On a folding drone arm, a propeller guard hoop is held at its outer end only. Once it is unlinked from its neighbours, its inner arc would sag as the arm folds. This part, fixed to the arm, carries that arc.

Datum: the inner lower edge of the block at the arm's inner end; x outward, z up.
- Block underside: x = 0 to 32, 6 mm wide up to x = 27. M3 threads, 7 mm deep, at x = 11 and 28. From x = 32 outward, the arm's underside is at z = 3.
- Hoop: 16 mm tube, running across, centre at x = -22, z = -48.
- A fixed leg socket holds the hoop in a notch that opens downward at z = -57. Its outer face is at x = -6, and nothing may touch it.
- The arm swings about an axis at x = 133, z = 13, inner end downward.
- Load: 1.3 N, half the hoop's weight; double that in rough handling.
- Outdoors, wet.
- 400 a year.

The hoop has to be reached round the leg socket, so the part is a hook: a foot under the block, a stem down past the socket, and a toe inward beneath the tube.

The stem is 5 mm wide and starts 2 mm outside the socket's face. The toe passes 2 mm under the socket's lower edge and rises to a small pad, 0.15 mm below the tube, which closes the notch. As the arm folds, hook and hoop leave together, downward and outward.

At 2.6 N the stem sees only about 2 MPa, so the load doesn't set the thickness. I use 6 mm plate to match the block's narrow underside, and it leaves 1.3 mm beside each 3.4 mm screw hole. Two 2 mm lips enclose the block's ends with 0.15 mm of play at each, so the screws needn't locate the hook.

The whole profile is flat. It is laser-cut from 6061-T6, and the two holes are then drilled through the 10 mm foot, on edge.

CAD program (build123d, mm):

```python
"""Hoop stay. A hook under the lock block, which is the block at the arm's inner end. The origin is at x = 18, z = 13 from the brief's datum; here x is outward and y is up. Its toe closes the leg socket's notch, and carries the hoop's inner arc while the arm folds."""

import math
from build123d import *

ROTOR_R = 600
LOCK_R = 228
ARM_Z = 396
CLEAR = {3: 3.4, 4: 4.5, 5: 5.5, 6: 6.6}  # ISO 273 medium
LEAD_IN = 0.5
ROOT_OUT = 204
ARM_IN = 242
LOCK_IN = 210
LOCK_DEEP = 13
HOOP_R = 412
HOOP_D = 16
HOOP_Z = 335
STAY_T, STAY_W, STAY_FOOT, STAY_TOE, STAY_LIP = 6, 5, 10, 8, (4, 2)  # a lip at each end of the lock block: length, height
STAY_GAP = 2
STAY_PLAY = 0.15
STAY_SCREW_R = (221, 238)
SOCKET_LOW = 326


def sin(degrees):
    return math.sin(math.radians(degrees))


def tan(degrees):
    return math.tan(math.radians(degrees))


def outline(corners):
    """A face through corners (x, y) or (x, y, radius)."""
    points, stops = [Vector(c[0], c[1]) for c in corners], []
    for k, corner in enumerate(corners):
        here = points[k]
        back, ahead = (points[k - 1] - here).normalized(), (points[(k + 1) % len(points)] - here).normalized()
        if len(corner) > 2 and corner[2]:
            half = back.get_angle(ahead) / 2
            leg, bulge = corner[2] / tan(half), corner[2] / sin(half) - corner[2]
            stops.append((here + back * leg, here + (back + ahead).normalized() * bulge, here + ahead * leg))
        else:
            stops.append((here,))
    edges = []
    for stop, after in zip(stops, stops[1:] + stops[:1]):
        if len(stop) == 3:
            edges.append(Edge.make_three_point_arc(*stop))
        if (after[0] - stop[-1]).length > 1e-6:
            edges.append(Edge.make_line(stop[-1], after[0]))
    face = Face(Wire(edges))
    return face if face.normal_at().Z > 0 else -face


def facing(origin, way, x=None):
    """The place at origin whose Z points along way."""
    return Plane(origin=origin, z_dir=way, x_dir=x).location if x is not None else Plane(origin=origin, z_dir=way).location


def across(x, y, z, side=1):
    """The place at (x, side * y, z) whose Z points away from the plane y = 0."""
    return facing((x, side * y, z), (0, side, 0), (1, 0, 0))


seat, arc, rest = ARM_Z - LOCK_DEEP, ROTOR_R - HOOP_R, HOOP_Z - HOOP_D / 2 - STAY_PLAY
inner, crook, heel, top, bend = ROOT_OUT + STAY_GAP, SOCKET_LOW - STAY_GAP, ARM_IN + STAY_LIP[0], seat + STAY_LIP[1], STAY_T / 2
lip = lambda r, way: [(r, seat), (r, top - LEAD_IN), (r + way * LEAD_IN, top)]
side = [(inner, top), *lip(LOCK_IN - STAY_PLAY, -1)[::-1], *lip(ARM_IN + STAY_PLAY, 1), (heel, top), (heel, seat - STAY_FOOT, 2),
        (inner + STAY_W, seat - STAY_FOOT, bend), (inner + STAY_W, crook - STAY_W, bend + STAY_W), (arc, crook - STAY_W, bend),
        (arc - STAY_TOE / 2, rest, 1), (arc + STAY_TOE / 2, rest, bend), (arc + STAY_TOE, crook, bend), (inner, crook, bend)]
with BuildPart() as stay:
    with BuildSketch():
        add(outline([(c[0] - LOCK_R, c[1] - ARM_Z, *c[2:]) for c in side]))
    extrude(amount=STAY_T)
    with Locations(*[across(r - LOCK_R, -LOCK_DEEP, STAY_T / 2) for r in STAY_SCREW_R]):
        Hole(CLEAR[3] / 2)

result = stay.part
```
